- Keeps two battery packs down in a robotic mower, also when the boxed product is dropped.
- Datum: the middle between the packs; z = 0 is their underside.
- Packs: 0.85 kg each, 219 mm long, 22.7 mm thick, 67.6 mm high, with round upper edges; centres at y = ±13.75. Packs up to 25 x 69 mm must fit too.
- The packs stand in a pocket of the chassis. Its long walls reach out to y = ±28.5 and up to z = 22, and the clamp must straddle them.
- A foam pad, 22 x 48 x 12 mm, lies across both packs and should be squeezed by about a third.
- Bosses for 4.2 mm screws at y = -39.25 and +39.75, tops at z = 4.
- Load: a 0.6 m fall, stopped over 30 mm of packing: 20 times gravity, or 330 N upward.
- Dry, warm. 20,000 a year.

Foam alone would let the packs jump in a fall, so the clamp has two jobs: press softly, then stop hard.

- It is a bridge over the middle of both packs, with two 2.7 mm legs and a 3 mm roof. The roof leaves 8 mm above the packs, which squeezes the 12 mm pad by a third.
- On either side of the pad a lip hangs down, notched to the packs' round tops. It stays 2.4 mm clear, so a 69 mm pack fits, and catches the packs when the foam gives way.
- Each foot is 20 mm wide and 5 mm thick; a 16 mm screw still reaches 11 mm into its boss. Half the load, 165 N, acts about 5.3 mm from the screw head, which gives some 10.5 MPa if it comes on slowly. But the packs first cross the 2.4 mm gap, and the clamp, which gives only some 0.55 mm under 330 N, must stop that run too. The load then counts 1 + √(1 + 2 x 2.4 / 0.55) = 4.1 times: some 43 MPa. ASA yields near 45. Feet of 3 mm would see some 120 MPa and fail, and even at 5 mm hardly any margin is left. So the packs' designer is asked to have a strip of hard rubber stuck on each pack under each lip: 2 mm thick, 5 mm wide, 10 mm long across the round top, and centred 13.5 mm from the middle of the pack's length. A longer one would touch the slopes of the notch, which stay only 1.9 mm clear. Packs of 69 mm go without. With 0.4 mm of gap left, the load counts some 2.6 times, which gives about 27 MPa; until the packs have their strips, the 43 MPa stand. A stiffer carton would use up part of that margin, so the drop must be tested.
- The bridge is weaker than its feet. Over each pack it is only 8.6 mm deep, and 165 N, 15.5 mm in from the leg, bend it there with some 2350 N mm, less the little that the leg takes up being already allowed for. That gives 22 MPa at the lower edges of the lips if the load comes on slowly, but some 90 MPa in the fall, and still 57 MPa with the strips: too much. So three ribs, 2 mm wide and 5 mm high, must run along the top from leg to leg before the mould is cut. They bring the 22 MPa down to about 12. The clamp then gives only some 0.35 mm, so with the strips the load counts 2.8 times: about 34 MPa in the bridge and 29 MPa in the feet. Without the strips it would count 4.8 times, some 58 and 51 MPa, so the ribs do not replace them. The model below still lacks the ribs.
- The sides lean 4°, so that the mould halves can meet on them and form the lips without slides.

The model, in build123d:

```python
"""Battery clamp. The origin lies on the mower's rear axle; the brief's datum is at y = 53.25, z = -42."""

import math
from build123d import *

WALL = 3
DRAFT = 1
COVE = WALL / 2
CLEAR = {2.9: 3.3, 3.5: 4, 4.2: 4.8}
LID_TOP = 54
PACK, PACK_FOOT, PACK_YS, POCKET = (219, 22.7, 67.6), -42, (39.5, 67), (220.4, 25.1)  # 15 sub-C cells, 43 long, with their links and insulators
CLAMP_SCREWS, CLAMP_FOOT, PAD, PAD_ROOM = (14, 93), -38, (22, 48, 12), 8
CLAMP_LIPS, LIP_GAP = PACK_FOOT + PACK[2] - 3, 2.4  # the lips are notched round the packs, and clear one of 69 x 25
CLAMP_FOOT_T = 5  # the feet take the blow when the packs cross that gap in a fall


def slope(angle):
    return math.tan(math.radians(angle))


def mitre(before, after):
    """How a corner moves when both its faces move 1 along their normals."""
    return (before + after) / (1 + before.dot(after))


def outline(points, z=0, grow=0):
    """A closed wire through corners (x, y, radius), moved outward by grow."""
    corners = [Vector(p[0], p[1], z) for p in points]
    hand = math.copysign(1, sum(a.cross(b).Z for a, b in zip(corners, corners[1:] + corners[:1])))
    spots = []
    for i, p in enumerate(corners):
        into, out = (p - corners[i - 1]).normalized(), (corners[(i + 1) % len(corners)] - p).normalized()
        p = p + mitre(Vector(into.Y, -into.X), Vector(out.Y, -out.X)) * hand * grow
        if len(points[i]) < 3:
            spots.append([p])
            continue
        radius = max(points[i][2] + grow * math.copysign(1, into.cross(out).Z) * hand, 0.3)
        half = math.acos(into.dot(out)) / 2
        reach = radius * math.tan(half)
        spots.append([p - into * reach, p + (out - into).normalized() * radius * (1 / math.cos(half) - 1), p + out * reach])
    edges = []
    for spot, following in zip(spots, spots[1:] + spots[:1]):
        edges += [Edge.make_three_point_arc(*spot)] if len(spot) > 1 else []
        edges.append(Edge.make_line(spot[-1], following[0]))
    return Wire(edges)


def profile(points, grow=0):
    return Face(outline(points, 0, grow))


def oblong(width, length, radius, x=0, y=0):
    return [(x + i * width / 2, y + j * length / 2, radius)[:3 if radius else 2] for i, j in ((1, 1), (1, -1), (-1, -1), (-1, 1))]


def prism(points, z0, z1, grow=0, draft=DRAFT):
    """The outline at z0, narrowing toward z1."""
    if not draft:
        return Solid.extrude(Face(outline(points, z0, grow)), (0, 0, z1 - z0))
    return Solid.make_loft([outline(points, z0, grow), outline(points, z1, grow - abs(z1 - z0) * slope(draft))], ruled=True)


def peg(d, z0, z1, draft=DRAFT):
    """A boss or a hole: d across at z0, narrowing toward z1."""
    plane, height = Plane((0, 0, z0), x_dir=(1, 0, 0), z_dir=(0, 0, z1 - z0)), abs(z1 - z0)
    return Solid.make_cone(d / 2, d / 2 - height * slope(draft), height, plane) if draft else Solid.make_cylinder(d / 2, height, plane)


def across(points, half, grow=0):
    """A side outline (y, z), carried across the mower."""
    return Solid.extrude(Plane.YZ.offset(-half) * profile(points, grow), (2 * half, 0, 0))


def capped(solid, radius, way=1):
    """The solid, with the edges of its top (way 1) or bottom rounded."""
    return solid.fillet(radius, max(solid.faces(), key=lambda face: face.normal_at().Z * way).edges())


def inside_corners(part, z0, z1=None, way=1):
    """The sharp inside corners that lie at that level or between two: of a part (way 1), or of what it is cut from (-1)."""
    sides, top = {}, z0 if z1 is None else z1
    for face in part.faces():
        for edge in face.edges():
            if z0 - 0.01 < (edge @ 0.5).Z < top + 0.01:
                sides.setdefault(edge, []).append((face, edge))
    pairs = (pair for pair in sides.values() if len(pair) == 2)
    return ShapeList(edge for (face, edge), (other, _) in pairs if way * face.normal_at(edge @ 0.5).cross(edge % 0.5).dot(other.normal_at(edge @ 0.5)) > 0.3)


def clamp_sides():
    """They lean enough for the mould halves to meet on them."""
    return prism(oblong(39, 300, 0), CLAMP_FOOT - 1, LID_TOP, draft=4)


def under_clamp():
    """The room for the packs between its legs."""
    room = prism(oblong(44, PACK_YS[1] - PACK_YS[0] + POCKET[1] + 5.6, 0, 0, sum(PACK_YS) / 2), CLAMP_FOOT - 1, CLAMP_LIPS)
    return capped(room, COVE)


def lip_notches():
    roof = PACK_FOOT + PACK[2] + LIP_GAP
    return [across([(y - 12, roof - 7), (y - 5, roof), (y + 5, roof), (y + 12, roof - 7)], 22) for y in PACK_YS]


foot, top, middle, span = CLAMP_FOOT, PACK_FOOT + PACK[2] + PAD_ROOM + WALL, sum(PACK_YS) / 2, PACK_YS[1] - PACK_YS[0] + POCKET[1]
with BuildPart() as clamp:
    add(prism(oblong(44, span + 11, 0, 0, middle), foot, top) & clamp_sides())
    fillet(clamp.edges().group_by(Axis.Z)[-1], COVE + WALL)
    add(prism(oblong(20, CLAMP_SCREWS[1] - CLAMP_SCREWS[0] + 12, 4, 0, sum(CLAMP_SCREWS) / 2), foot, foot + CLAMP_FOOT_T))
    add(under_clamp(), mode=Mode.SUBTRACT)
    fillet(inside_corners(clamp.part, foot + 1, foot + CLAMP_FOOT_T), COVE)
    add(capped(prism(oblong(PAD[0] + 0.8, PAD[1] + 4, 2, 0, middle), CLAMP_LIPS, top - WALL), COVE), mode=Mode.SUBTRACT)  # the pad lies between two lips, which stop the packs in a fall
    add(lip_notches(), mode=Mode.SUBTRACT)
    with Locations(*((0, y) for y in CLAMP_SCREWS)):
        add(peg(CLEAR[4.2], foot - 1, foot + CLAMP_FOOT_T + 1, 0), mode=Mode.SUBTRACT)

result = clamp.part
```
